Along each upper side of a transport robot's chassis, something has to hold up the deck's edge, the wheel guard and the cable looms; it carries only a few kilograms. Take x from the drive axle, positive rearward, and y outward from the centreline. The 5 mm side plate it joins has its inner face at y 200 and ends at x -283 in front; behind x 259 it drops away, and a battery fills the space out to y 225. M4 screws come at (±120, 281), (±300, 281), (±85, 281), (-343, 225) and (364, 240). Loom supports hang by M4 screws at (-215, 270), (140, 270) and (±45, 257). Stay within x -355 to 385 and y 300; the covers close in from y 300 at x ±330 to y 260 at the ends. Quantity: 800 a year, left and right together.

Everything it holds lies in one plane, so this is a flat plate: 4 mm S235, laser cut and welded on top of the side plate. It reaches from x -352 to 376 and out to y 296, with cut corners that follow the covers.

Behind x 259 its inner edge steps out to y 228, 3 mm clear of the battery.

Eight holes are M4 threads. In 4 mm of steel they get almost six turns, enough for a light deck without nuts that nobody could reach. They're cut after welding, in one jig, so heat can't shift them. The four loom screws pass through 4.5 mm holes.

Five windows take out about 0.6 kg. The webs between them are placed where the loom screws need metal. All holes go right through, so the same plate turned over fits the other side.

CAD program (CadQuery, mm):

```python
"""Stringer."""

import cadquery as cq

DECK_STRIP_Y = 281
DECK_SIDE_SCREWS = [(x, DECK_STRIP_Y) for x in (-300, -120, 120, 300)]
FRONT_COVER_SCREW, REAR_COVER_SCREW = (343, 225), (364, 240)
RIB_Y = 200
STRINGER_T = 4
BULKHEAD_X = 259
STRINGER_REAR_Y = 228  # behind the bulkhead the battery stands between the stringers
STRINGER_PLAN = [
    (-352, RIB_Y),
    (BULKHEAD_X, RIB_Y),
    (BULKHEAD_X, STRINGER_REAR_Y),
    (376, STRINGER_REAR_Y),
    (376, 255),
    (325, 296),
    (-325, 296),
    (-352, 255),
]
HOUSE_ROOF_SCREWS = [(s * 85, DECK_STRIP_Y) for s in (-1, 1)]
HANGERS = [(-215, 270), (140, 270)]
TRAY_SCREWS = [(-45, 257), (45, 257)]
CLEAR = {3: 3.4, 4: 4.5, 5: 5.5, 6: 6.6, 8: 9, 10: 11}

STRINGER_THREADS = (
    DECK_SIDE_SCREWS
    + [(-FRONT_COVER_SCREW[0], FRONT_COVER_SCREW[1]), REAR_COVER_SCREW]
    + HOUSE_ROOF_SCREWS
)


def oblong(x0, x1, y0, y1, r):
    """A block as thick as the stringer, with rounded upright edges."""
    return (
        cq.Workplane("XY")
        .center((x0 + x1) / 2, (y0 + y1) / 2)
        .rect(x1 - x0, y1 - y0)
        .extrude(STRINGER_T)
        .edges("|Z")
        .fillet(r)
    )


def make_stringer():
    plate = cq.Workplane("XY").polyline(STRINGER_PLAN).close().extrude(STRINGER_T)
    plate = plate.edges("|Z").filter(lambda e: e.Center().y > 250).fillet(8)
    inner_corner = cq.selectors.NearestToPointSelector((BULKHEAD_X, STRINGER_REAR_Y, STRINGER_T / 2))
    plate = plate.edges("|Z").edges(inner_corner).fillet(4)

    for x0, x1 in ((-310, -230), (-200, -60), (-30, 30), (60, 125), (155, 215)):
        plate = plate.cut(oblong(x0, x1, RIB_Y + 24, 272, 12))

    return (
        plate.faces(">Z")
        .workplane(origin=(0, 0, 0))
        .pushPoints(STRINGER_THREADS)
        .hole(4)
        .faces(">Z")
        .workplane(origin=(0, 0, 0))
        .pushPoints(HANGERS + TRAY_SCREWS)
        .hole(CLEAR[4])
    )


result = make_stringer()
```
